The bottom wall closes the body of an outdoor IP66 electrical box and carries the door's hinges. Heights are from its underside, depths from the outer face of the box's back.

The back and ends are 2 mm sheet. The ends' inner faces are 1,266 mm apart, and the inside corners at the back have a 2 mm radius. The ends' front edges turn 35 mm inward at depth 254, then run forward to a sealing strip at depth 274, 22 to 35 mm from the outside. Continue that strip round the corners; the door's gasket presses on it with 120 N/m.

Three hinges stand on the face at depth 254, at the middle and 483 mm to each side. Each has two M6 bolts, 30 mm apart and 23.5 mm up, with 14.2 mm heads inside the box. The gasket pulls each hinge forward with 83 N; the open door hangs 65 N on each.

Installers cut cable entries on site. We build 800 boxes a year, at −30 to 60 °C.

This wall has to continue the sealing strip of the ends and give three hinges a footing. I make it from 2 mm DC01 steel, the same thickness as the sheets it is welded to, laser-cut and folded, and powder coated after welding.

The plate is 1,266 mm long and sits between the ends. Its two back corners are rounded to 2 mm to follow the bends there. The front edge folds 35 mm in, 20 mm forward and 13 mm out, with ends mitred at 45° for the corner welds. The fold leaves a gutter 18 mm wide in front of the flange, outside the gasket, where drips can run off.

Six 6.6 mm holes take the hinge bolts. At 23.5 mm up, a 14.2 mm bolt head reaches 30.6 mm, just within the flange's flat, which ends at 31 mm. The holes open into the box, so each bolt needs a seal. There are no knockouts, since entries are cut on site.

CAD program (build123d, mm):

```python
"""Bottom wall. With the hinges' bolt holes in its flange."""

import math
from build123d import *

LENGTH, HEIGHT, DEPTH = 1270, 914, 254
SHEET = 2
BEND_R = 2  # inside radius of the folds of body and door
FOLD = BEND_R + SHEET
FLANGE = 35  # from a wall's outside to the opening
NECK = 20  # the lip stands this far in front of the flange
LIP = 13  # the sealing face, turned outward over the gutter
M6_CLEAR = 6.6
GASKET_SHUT = 6
DOOR_Z = DEPTH + NECK + GASKET_SHUT + SHEET  # outer face of the shut door
HINGES = 3
HINGE_PITCH = 483
AXIS_UP = 7
HINGE_BOLT_DX = 30
HINGE_BOLT_UP = 16.5
DOWN = (Align.CENTER, Align.CENTER, Align.MAX)


def row(count, pitch):
    return [(i - (count - 1) / 2) * pitch for i in range(count)]


HINGE_XS = row(HINGES, HINGE_PITCH)
HINGE_BOLTS = [(x + dx, -HEIGHT / 2 + AXIS_UP + HINGE_BOLT_UP) for x in HINGE_XS for dx in row(2, HINGE_BOLT_DX)]


def gutter_lip(length):
    """A wall's front edge along x, folded inward (+y), forward and outward again; its ends are mitred for the corner welds."""
    front = DEPTH + NECK
    with BuildLine(Plane.YZ.offset(-length / 2)) as inside:
        RadiusArc((SHEET, DEPTH - FOLD), (FOLD, DEPTH - SHEET), BEND_R)
        FilletPolyline((FOLD, DEPTH - SHEET), (FLANGE, DEPTH - SHEET), (FLANGE, front), (FLANGE - LIP, front), radius=FOLD)
    with BuildPart() as mitre:
        with BuildSketch():
            Trapezoid(length, 2 * FLANGE, 45, align=(Align.CENTER, Align.MIN))
        extrude(amount=DOOR_Z)
    strip = Shell.extrude(inside.wire(), (length, 0, 0))
    skin = Shell([piece for face in strip.faces() for piece in (face & mitre.part).faces()])
    outward = -skin.faces().sort_by(Axis.Y)[0].normal_at().Y
    return Solid.thicken(skin, math.copysign(SHEET, outward))


def wall_blank():
    """Top or bottom wall. Its outside lies on y = 0; it sits between the ends, flush with their edges."""
    lip = gutter_lip(LENGTH)
    with BuildPart() as wall:
        with BuildSketch(Plane.XZ) as plate:
            with Locations((0, SHEET)):
                Rectangle(LENGTH - 2 * SHEET, DEPTH - FOLD - SHEET, align=(Align.CENTER, Align.MIN))
            fillet(plate.vertices().group_by(Axis.Y)[0], BEND_R)
        extrude(amount=-SHEET)
        add(lip)
    return wall.part


plain = wall_blank()
with BuildPart() as wall:
    add(plain)
    with Locations(*[(x, y + HEIGHT / 2, DEPTH) for x, y in HINGE_BOLTS]):
        Cylinder(M6_CLEAR / 2, SHEET, align=DOWN, mode=Mode.SUBTRACT)

result = wall.part
```
